Two of these wheels drive a palm-sized toy robot over tables and smooth floors, 400,000 a year in all. Measured outward from the wheel's inner end, the knurled 1.2 mm steel axle end runs to 3.1 mm from a 0.3 mm cone at its root, the gearbox wall stands 0.3 mm behind zero, and a rubber tyre sits from 1.4 to 3.1 mm; the tyre is 14 mm across, 11.2 mm inside when free, with a groove 0.35 mm deep round the middle of its bore. One wheel may have to pass on the whole 5 mN m of a stalled drive, and the tyre must not walk off sideways.

The wheel is moulded in acetal, which is tough enough to hold a press fit on a knurl. The bore is 1.15 mm, 0.05 under the axle, and grips over 2.5 mm, between a lead-in at each end. At 5 mN m the knurl has to carry only 5/0.6 = 8 N round the bore.

The rim is 11.6 mm across, so the tyre is stretched by 0.4 mm and grips without glue. A ridge 0.35 mm high runs round the middle of the rim and fills the tyre's groove, which stops it from creeping sideways. The mould parts on that ridge, so both sides of the rim come free.

A hub of 3.5 mm stands 1.4 mm inward from the rim. It sets the tyre at its place and gives the press fit its length. The rim itself is a plain solid disc, 1.7 mm thick.

The model, in CadQuery:

```python
"""Drive wheel."""

import cadquery as cq

AXLE_END = 1.2
PRESS = 0.05
TYRE_W = 1.7
RIM_D = 11.6
RIM_RIDGE = 0.35
HUB_D = 3.5
HUB_L = 3.1


def turned(*corners):
    """A profile of (radius, height) revolved about the plane's normal."""
    return cq.Workplane("XZ").polyline(corners).close().revolve(360, (0, 0, 0), (0, 1, 0))


def bore(d, start, end, lead=0.15):
    """A hole with a lead-in at both mouths."""
    return turned((0, start), (d / 2 + lead, start), (d / 2, start + 2 * lead), (d / 2, end - 2 * lead), (d / 2 + lead, end), (0, end))


def ridge(r, middle):
    """The corners of the ridge round the rim, which keeps the tyre from walking off."""
    return (r, middle - 0.45), (r + RIM_RIDGE, middle - 0.15), (r + RIM_RIDGE, middle + 0.15), (r, middle + 0.45)


back, rim = HUB_L - TYRE_W, RIM_D / 2
wheel = (
    turned((0, 0), (HUB_D / 2, 0), (HUB_D / 2 + 0.1, back), (rim, back), *ridge(rim, HUB_L - TYRE_W / 2), (rim, HUB_L), (0, HUB_L))
    .faces("%CONE").faces("<Z").edges(">Z").fillet(0.3)
    .faces("%CYLINDER").faces("<Z").edges("<Z").fillet(0.15)
    .faces(">Z").edges().fillet(0.15)
    .cut(bore(AXLE_END - PRESS, 0, HUB_L))
)

result = wheel
```
